The free end of a ball screw turns inside a hollow piston rod and must not knock against it. Design the piece between them, 360 a year.

The screw ends in a ground journal, 10 mm in diameter and 10 mm long, between a 16 mm shoulder and a 14 mm washer. The rod's bore is reamed to 17 H7. The screw turns at up to 3,000 rpm while the rod slides over it at 250 mm/s, for 100 mm each way. Side load is only what a slightly bent screw gives. Grease pumped to the ball nut below should not fill the hollow rod above. During assembly the rod is pushed over this piece from the free end.

Two motions meet here: turning at π × 10 × 50 = 1.6 m/s on the journal, and sliding at 0.25 m/s in the rod. If the piece were fixed to the screw, its outside would have to do both at once. So I let it float. The journal turns in it, and it only slides in the rod.

Acetal suits that: it runs on ground steel with little grease and won't score the reamed bore. It is turned from rod in one chucking.

The bore is 10.1 mm, 0.1 loose on the journal. The outside is 16.8 mm, 0.2 under the rod's bore, which leaves room for swelling and still holds back most of the grease. At 9.8 mm long it has 0.2 mm of end play, so the washer can be screwed tight without pinching it. Both outer edges have a 0.5 mm chamfer, so the rod slips over without shaving it.

The model, in CadQuery:

```python
"""Tip guide."""

import cadquery as cq

LEAD_IN = 0.5
GUIDE_BORE = 10.1
GUIDE_D = 16.8
GUIDE_L = 9.8

result = (
    cq.Workplane("XY")
    .circle(GUIDE_D / 2)
    .extrude(GUIDE_L)
    .faces("<Z or >Z")
    .edges()
    .chamfer(LEAD_IN)
    .faces(">Z")
    .workplane()
    .hole(GUIDE_BORE)
)
```
